In a rover's suspension, each of two shafts passes through two of these blocks, which stand between a pair of upright plates. From the shaft's axis, the plates' inner faces lie 11.1 mm to either side; the plates are 6.35 mm thick. Each has a slot 9.7 mm wide along the shaft and 10.2 mm high, centred 6 mm below the axis, and a 3.4 mm hole 9 mm above it for an M3 screw that reaches 7.6 mm past the plate. The tub's floor is 18.5 mm below the axis. At the outer place a 9.9 mm journal swings 20° each way under 170 N. At the inner place a 9.5 mm shaft passes through without touching, and a gear's 20 mm hub pushes on the face with about 200 N. One design should serve both places, dry or lightly greased; 80 are needed a year.

The same block must be a journal bearing in one place and a thrust face in the other. Acetal does both against steel at this slow swing. I cut it by laser from 9.5 mm plate and ream the bore to 10 mm. The journal then has 0.1 mm of play, and its pressure is 170/(9.9 x 9.5) = 1.8 MPa. The 9.5 mm shaft clears the same bore by 0.25 mm all round. The gear's thrust spreads over the ring between 10 and 20 mm, at about 0.85 MPa.

The body is 22.2 mm wide and 32 mm high. A tab on each side, 5 mm long and 10 mm high, enters the plate's slot and carries the load, so the M3 screw in each end only holds the frame together. The bore's mouth is countersunk on the side where the shaft enters. The tabs have 0.2 mm of room in the slots; cutting scatter can exceed that, and a tight one is eased with a file.

The part in build123d (millimetres):

```python
"""Bearing block. The shaft enters from +y. It runs in the outer block's reamed bore and passes clear through the inner block, which takes its gear's thrust."""

from build123d import *

PLATE = 6.35
THICK = 9.525
LEAD_IN = 0.5
PITCH = {1.6: 0.35, 2: 0.4, 2.5: 0.45, 3: 0.5, 4: 0.7, 5: 0.8, 6: 1, 8: 1}      # the M8 is a fine thread
SIDES = (-1, 1)
CROSS_X = 14.3
CROSS_IN = CROSS_X - PLATE / 2
BLOCK_Z, BLOCK_TAB_Z, BLOCK_TAB, BLOCK_SCREW_Z, BLOCK_BORE, FRAME_SCREW_L = (-16, 16), (-11, -1), 5, 9, 10, 14
BASE = (Align.CENTER, Align.CENTER, Align.MIN)


def block(x, y, z, mode=Mode.ADD):
    with Locations((sum(x) / 2, sum(y) / 2, sum(z) / 2)):
        Box(abs(x[1] - x[0]), abs(y[1] - y[0]), abs(z[1] - z[0]), mode=mode)


def pegs(places, way, d, length, mode=Mode.ADD):
    with Locations(*[Plane(p, z_dir=way) for p in places]):
        Cylinder(d / 2, length, align=BASE, mode=mode)


def holes(places, way, d, depth):
    pegs(places, way, d, depth, Mode.SUBTRACT)


def lead_in(places, way, d, depth=LEAD_IN):
    """Countersinks the mouths of bores."""
    with Locations(*[Plane(p, z_dir=way) for p in places]):
        Cone(d / 2 + depth, d / 2, depth, align=BASE, mode=Mode.SUBTRACT)


def tapped(places, way, d, engaged):
    """Blind threads for screws that go in by engaged."""
    thread = round(engaged + 1.6 * PITCH[d], 1)
    holes(places, way, d, thread)
    holes(places, way, d - PITCH[d], thread + 2 * PITCH[d])


with BuildPart() as bearing:
    block((-CROSS_IN, CROSS_IN), (-THICK / 2, THICK / 2), BLOCK_Z)
    block((-CROSS_IN - BLOCK_TAB, CROSS_IN + BLOCK_TAB), (-THICK / 2, THICK / 2), BLOCK_TAB_Z)
    holes([(0, -THICK / 2, 0)], (0, 1, 0), BLOCK_BORE, THICK)
    lead_in([(0, THICK / 2, 0)], (0, -1, 0), BLOCK_BORE)
    for end in SIDES:
        tapped([(end * CROSS_IN, 0, BLOCK_SCREW_Z)], (-end, 0, 0), 3, FRAME_SCREW_L - PLATE)

result = bearing.part
```
